A container gripper holds discs, 15 mm thick, by their rims. Each disc gets two opposite sliding pieces like this one.

- It slides in a channel 71.6 mm wide and 55.6 mm high, with 55 mm of stroke.
- Shut, its tip is 59 mm from the centre of a Ø200 disc, or 38 mm from that of a Ø150 disc. The discs may sit off centre by 4 and 8 mm.
- A rim may arrive 12 mm too high or too low.
- Behind it is a cylinder rod with an M10 end, 14 mm long. From the open tip to the cylinder's body are 95 mm.
- If a full container's floor jams, a piece sees up to 38 kN, up or down.
- Grit, water, steel rubbing on steel.
- 240 a year.

The rim has to be held against forces both ways, so the jaw is a block with a slot across its front. At 70 × 55 × 85 mm it fits the channel with little play and leaves 10 mm before the cylinder.

The slot is 46 mm deep. A centred Ø200 disc enters 41 mm, and pushed aside 45; the Ø150 disc gives 37 and 45. The rim never strikes the root. The slot's height of 28 mm and 7 mm leads at its mouth catch a rim 13 mm high or low.

Each lip is 13.5 mm thick. With 38 kN at the outer end of its flat, 34 mm from the root, it sees 38,000 × 34 / 2,126 mm³ = 608 MPa. That rules out S355 and calls for 42CrMo4, quenched and tempered. In a block 55 mm thick it yields at 650 MPa, which leaves little in hand, so a pull test must confirm it. The root has a 1.5 mm radius. The lips are induction hardened against wear, and the back is tapped M10.

The model, in FreeCAD:

```python
"""Jaw. It stands on its back here: the tip is at z = 0, the height runs along x and the width along y."""

import math
import FreeCAD as App
import Part
from FreeCAD import Vector

PITCH = {3: 0.5, 4: 0.7, 6: 1, 8: 1.25, 10: 1.5, 12: 1.75, 16: 2, 20: 2.5}
JAW_L, JAW_W, JAW_H, JAW_SLOT, JAW_DEPTH, JAW_LEAD, JAW_LEAD_ANGLE, JAW_ROOT = 85, 70, 55, 28, 46, 7, 30, 1.5  # slot and lead catch a rim 13 high or low
UP = Vector(0, 0, 1)


def tapped(mouth, way, d, depth):
    """A blind tapped hole with its pilot and the drill's point."""
    core, end = d - PITCH[d], depth + 3 * PITCH[d]
    thread = Part.makeCylinder(d / 2, depth, mouth, way)
    pilot = Part.makeCylinder(core / 2, end, mouth, way)
    point = Part.makeCone(core / 2, 0, 0.3 * core, mouth + way * end, way)
    return thread.multiFuse([pilot, point]).removeSplitter()


def flipped(points):
    return [Vector(-p.x, p.y, p.z) for p in points[::-1]]


jaw = Part.makeBox(JAW_H, JAW_W, JAW_L, Vector(-JAW_H / 2, -JAW_W / 2, -JAW_L))

flank = [
    Vector(JAW_SLOT / 2, -JAW_W, -JAW_DEPTH),
    Vector(JAW_SLOT / 2, -JAW_W, -JAW_LEAD / math.tan(math.radians(JAW_LEAD_ANGLE))),
    Vector(JAW_SLOT / 2 + JAW_LEAD, -JAW_W, 0),
]
outline = Part.makePolygon(flank + flipped(flank) + flank[:1])
slot = Part.Face(outline).extrude(Vector(0, 2 * JAW_W, 0))
roots = [e for e in slot.Edges if e.BoundBox.ZMax < -JAW_DEPTH + 0.1 and e.BoundBox.YLength > JAW_W]
slot = slot.makeFillet(JAW_ROOT, roots)

jaw = jaw.cut(slot)
jaw = jaw.cut(tapped(Vector(0, 0, -JAW_L), UP, 10, 16))

result = jaw.removeSplitter()
Part.show(result)
```
